Sewing thread up to 1 mm thick gets its tension by being drawn between two like discs that a spring presses together. Design the disc.

- The pair sits on a round post of 8 mm diameter, against a shoulder of 11 mm diameter. The post reaches 7.3 mm past the shoulder.
- The spring is 11 mm outside and 8.8 mm inside, and presses with about 15 N. The post's end must still centre it.
- Thread is laid in from the side by hand and must slip between the discs without snagging.
- Bonded polyester runs over the same faces for two shifts a day.
- At the tightest place the near side of a fixed pin is 15.6 mm from the post's axis.
- Five pairs per machine: 2,000 discs a year.

Running thread cuts grooves in soft steel, so the disc needs a hard, smooth face. It is turned from free-cutting steel, which suits 2,000 small round pieces a year, then case hardened, polished and blackened.

The disc is 24 mm across, which leaves 3.6 mm to the pin. The inner face is flat, and its outer 2 mm falls away by 1.2 mm. Two discs face to face thus form a mouth 2.4 mm wide, into which 1 mm thread slips easily.

At 2.5 mm thick, a pair takes 5 of the post's 7.3 mm. The remaining 2.3 mm centres the spring, and 1.3 mm still does so when thread holds the discs apart. The bore of 8.2 mm lets the disc slide and tilt a little on the post.

The model, in CadQuery:

```python
"""Tension disc."""

import cadquery as cq

d = 24

# Corners (radius, z), revolved about Z
result = (
    cq.Workplane("XZ")
    .polyline([(4.1, 0), (d / 2 - 2, 0), (d / 2, 1.2), (d / 2, 2.5), (4.1, 2.5)])
    .close()
    .revolve(360, (0, 0, 0), (0, 1, 0))
)
```
